A vacuum pump's housing and its electric motor lie in line. This part joins them, lets in cooling air and carries the lifting plate. Datum: shaft axis, y up.

- Motor face: 20 mm behind the housing face. Spigot 80 diameter × 3, flange 120 diameter, four tapped M6 holes on a 100 circle at 45°.
- Housing: tapped M8 holes at (±75, 105) and (±75, −81). Two 6 mm dowels at (±62, −88) stand out 16 mm.
- The coupling's jaws overlap by 12 mm and must not meet before the parts are aligned.
- A fan in the housing draws air from the motor side, outside the flange.
- Lifting plate on the housing side: 116 wide, 5 thick, lower edge at y 86, rising past the top. It takes two M8 screws at (±35, 100) and must not touch the housing. Load 1,240 N.
- Runners pass below, at y −98.
- 3,000 a year.

The part has to centre a motor, breathe and carry a hoist load within 20 mm, so I make it a shallow tray open to the housing, gravity die-cast in A356 and milled on its faces. The web is 7 mm thick and the rim 20 mm deep.

The web is bored 80 for the spigot. The motor's holes are tapped, so its M6 screws go in from the tray side before the motor is offered up. Dowel holes 16.5 deep take the full 16 mm of the pins, which therefore guide the motor before the jaws' 12 mm overlap begins. Counterbores 14 × 8.5 sink the M8 heads below the motor face.

Twenty-six slots, about 6 × 18 mm at the motor face, lie outside the 120 flange and give some 2,700 mm² for air. The lifting plate's bed is 5.5 deep, which keeps a 5 mm plate 0.5 clear of the housing. Two bosses behind it give the lifting screws their thread.

CAD program (CadQuery, mm):

```python
"""Motor adaptor."""

from math import cos, radians, sin
import cadquery as cq

M8 = (8, 1.25, 6.8)
CLEAR_M6 = 6.6
CLEAR_M8 = 9
DOWEL_D = 6
HALF_W, TOP, BOTTOM, CORNER, WAIST = 84, 119, -95, 9, 78
MIDDLE = (TOP + BOTTOM) / 2
BODY_BOLTS = [(x, MIDDLE + y) for x in (-75, 75) for y in (-93, 93)]
ADAPTOR_L = 20
ADAPTOR_WALL = 7
DIE_STOCK = 1.5
DIE_DRAFT = 1
FRAME_DOWELS = [(-62, -88), (62, -88)]
FRAME_DOWEL_OUT = 16
SPIGOT_D = 80
MOTOR_BOLTS = [(50 * cos(radians(a)), 50 * sin(radians(a))) for a in range(45, 360, 90)]
COUNTERBORE_D, COUNTERBORE_L = 14, 8.5
LIFT_W = 116
LIFT_T = 5
LIFT_LOW = 86
LIFT_BOLTS, LIFT_BED = [(-35, 100), (35, 100)], LIFT_T + 0.5


def adaptor_room():
    half = [(53, BOTTOM + 6), (53, -68), (WAIST, -68), (WAIST, 92), (62, 92), (62, TOP - 6)]
    corners = half + [(-x, y) for x, y in reversed(half)]
    profile = (
        cq.Sketch()
        .polygon(corners + corners[:1])
        .vertices(cq.selectors.BoxSelector((-65, -70, -1), (65, 94, 1)))
        .fillet(6)
        .reset()
        .vertices("<X or >X or <Y or >Y")
        .fillet(4)
        .reset()
    )
    room = (
        cq.Workplane("XY", origin=(0, 0, DIE_STOCK))
        .placeSketch(profile)
        .extrude(ADAPTOR_WALL - ADAPTOR_L - DIE_STOCK, taper=2)
        .faces("<Z")
        .edges()
        .fillet(2)
    )
    lift_bosses = (
        cq.Workplane("XY", origin=(0, 0, -ADAPTOR_L))
        .pushPoints([(x, (y + TOP) / 2) for x, y in LIFT_BOLTS])
        .slot2D(TOP - LIFT_BOLTS[0][1] + 20, 20, 90)
        .extrude(ADAPTOR_L + DIE_STOCK - LIFT_BED, taper=2)
    )
    # air inlets of the fan
    inlets = (
        cq.Workplane("XY", origin=(0, 0, ADAPTOR_WALL - ADAPTOR_L + 1))
        .pushPoints(
            [(x, y) for x in range(-36, 37, 12) for y in (-74, 73)]
            + [(x, y) for x in (-69, 69) for y in range(-50, 71, 24)]
        )
        .slot2D(12 + 7, 7, 90)
        .extrude(-(ADAPTOR_WALL + 1 + DIE_STOCK), taper=3)
    )
    return room.cut(lift_bosses).union(inlets)


def adaptor_casting():
    panel = cq.Sketch().rect(2 * HALF_W, TOP - BOTTOM).vertices().fillet(CORNER).reset()
    return (
        cq.Workplane("XY", origin=(0, MIDDLE, DIE_STOCK))
        .placeSketch(panel)
        .extrude(-(ADAPTOR_L + 2 * DIE_STOCK), taper=DIE_DRAFT)
        .cut(adaptor_room())
    )


def lifting_bed():
    low, high = LIFT_LOW + 3, TOP + 9.5
    return (
        cq.Workplane("XY", origin=(0, (low + high) / 2, 0))
        .rect(LIFT_W + 2, high - low)
        .extrude(-LIFT_BED)
        .edges("|Z")
        .fillet(10.5)
    )


machined = cq.Workplane("XY", origin=(0, MIDDLE, -ADAPTOR_L)).box(
    2 * HALF_W, TOP - BOTTOM, ADAPTOR_L, centered=(True, True, False)
)
counterbores = (
    cq.Workplane("XY", origin=(0, 0, -ADAPTOR_L))
    .pushPoints(BODY_BOLTS)
    .circle(COUNTERBORE_D / 2)
    .extrude(COUNTERBORE_L)
)

adaptor = (
    adaptor_casting()
    .intersect(machined)
    .cut(counterbores)
    .cut(lifting_bed())
    .copyWorkplane(cq.Workplane("XY"))
    .pushPoints([(0, 0)])
    .hole(SPIGOT_D)
    .pushPoints(MOTOR_BOLTS)
    .hole(CLEAR_M6)
    .pushPoints(BODY_BOLTS)
    .hole(CLEAR_M8)
    .pushPoints(FRAME_DOWELS)
    .hole(DOWEL_D, FRAME_DOWEL_OUT + 0.5)
    .pushPoints(FRAME_DOWELS)
    .hole(DOWEL_D - 0.2, FRAME_DOWEL_OUT + 1.5)
    .pushPoints(LIFT_BOLTS)
    .hole(M8[0])
)

result = adaptor
```
